We need the piece that ties the two main girders of a container carrier together under its deck. Take the middle of the deck's underside as datum. The girder webs face each other at 342.5 mm to either side and reach 523 mm down, to the top of their lower flanges. Fillet welds run along the webs at top and bottom.

At the worst station an outrigger on the far side of each web brings in 76 kN m, pulling at the top and pushing at the bottom. In curves the frame also racks.

A cable tray 540 mm wide and 40 mm high passes through, its underside 418 mm below the deck. Cables and hoses are heaped up to 200 mm over that level across the middle 480 mm. The vehicle works outdoors in a port. Yearly need: 800.

The member must pass a large moment across a gap through which all the leads run. I make it one 15 mm plate of S355, 685 x 523 mm, laser cut and welded in. A tube or folded section would block the leads.

The opening is 580 x 230 mm and starts at the tray's underside. It leaves a strip of 105 mm below and 188 mm above. Their middles lie 376 mm apart, so 76 kN m becomes 202 kN in each. In the lower strip that is 202,000 / (105 x 15) = 128 MPa; the upper one is deeper, and the deck helps it.

The upper corners of the opening are arched with R100, because racking works the corners of such a frame hardest. The lower ones have only R15, since the tray lies in them. All four outer corners are cut off by 25 mm to clear the girders' fillet welds.

The model, in FreeCAD:

```python
"""Cross member. z = 0 is the ground, 1738 below the deck's underside."""

import FreeCAD as App
import Part
from FreeCAD import Vector

DECK_Z, DECK_T = 1750, 12
UNDER_Z = DECK_Z - DECK_T
GIRDER_X = 350
WEB_T = 15
FLANGE_T = 25
FLANGE_Z = 1190
WEB_Z = FLANGE_Z + FLANGE_T
SNIPE = 25
RACEWAY_W, RACEWAY_Z, RACEWAY_H, RACEWAY_R, RACEWAY_ARCH = 580, 1320, 230, 15, 100  # opening in the cross members


def edges_along_y(shape):
    """The edges that cross the plane y = 0 of a shape centred on it."""
    return [e for e in shape.Edges if abs(e.CenterOfMass.y) < 0.01]


def raceway():
    """The opening in a cross member. The tray lies in its lower corners; the upper ones are arched, since curves rack the frame."""
    opening = Part.makeBox(RACEWAY_W, 2 * WEB_T, RACEWAY_H, Vector(-RACEWAY_W / 2, -WEB_T, RACEWAY_Z))
    top = [e for e in edges_along_y(opening) if e.CenterOfMass.z > RACEWAY_Z + RACEWAY_H / 2]
    opening = opening.makeFillet(RACEWAY_ARCH, top)
    bottom = [e for e in edges_along_y(opening) if e.CenterOfMass.z < RACEWAY_Z + 0.01]
    return opening.makeFillet(RACEWAY_R, bottom)


x, opening = GIRDER_X - WEB_T / 2, raceway()
plate = Part.makeBox(2 * x, WEB_T, UNDER_Z - WEB_Z, Vector(-x, -WEB_T / 2, WEB_Z))
plate = plate.makeChamfer(SNIPE, edges_along_y(plate))
plate = plate.cut(opening)

result = plate
Part.show(result)
```
